Storage trays hang on hooks that stand out from thin aluminium plates. A distance piece is needed between each hook and its plate, 44 a year.

- Distance from the plate's face to the hook's back: 35.5 mm.
- The plate is 3 mm thick, and its nearest edge is 13 mm from the hook's axis.
- One M4 x 55 screw passes through hook, distance piece and plate to a lock nut behind.
- The tray's rod rests in the hook 50.5 mm from the plate and 8 mm above the hook's axis. At worst one hook takes 6 N downward, and a tray also pulls it outward with 16 N.
- The hook must not droop, as the tray's height at the lift depends on it.
- It is in plain sight, indoors.

The weak member is the 3 mm plate, not the distance piece. A thin tube would press on a small ring and let the plate dish, and the hook would droop. I give the piece a foot 22 mm in diameter and 3 mm thick, which spreads the screw's clamping force and still stays 2 mm inside the plate's edge.

Above it a 14 mm shoulder steps down to an 8 mm stem. Where the stem begins, 43 mm from the rod, 6 N bends it with 258 N mm. The outward pull of 16 N, 8 mm above the axis, bends it the same way and adds 128 N mm. With a 4.5 mm bore its section modulus is 45 mm³, so the 386 N mm together give under 9 MPa.

The bore runs right through, so the one screw clamps everything and the piece needs no thread. Forty-four round parts suit the lathe. Each is turned and drilled from the stem's end in 6061 bar, parted off, and faced on its foot to 35.5 mm, so that all the hooks stand equally far out.

CAD program (FreeCAD, mm):

```python
"""Stud."""

import FreeCAD as App
import Part
from FreeCAD import Vector

M3, M4, M5 = 3, 4, 5
CLEAR = {M3: 3.4, M4: 4.5, M5: 5.5}
BAR = 15
HALF = BAR / 2
POST_R = 156
PLATE = 3
PLATE_R = POST_R + HALF + PLATE
HOOK_R = 202


def half_section(points):
    """The half section of a round piece, from (diameter, z) corners."""
    corners = [Vector(d / 2, 0, z) for d, z in points]
    return Part.Face(Part.makePolygon(corners + corners[:1]))


STUD_SECTION = [(CLEAR[M4], 0), (22, 0), (22, 3), (14, 3), (14, 7), (13, 7.5), (8, 7.5), (8, HOOK_R - PLATE_R - 0.3), (7.4, HOOK_R - PLATE_R), (CLEAR[M4], HOOK_R - PLATE_R)]

stud = half_section(STUD_SECTION).revolve(Vector(0, 0, 0), Vector(0, 0, 1), 360)

result = stud
Part.show(result)
```
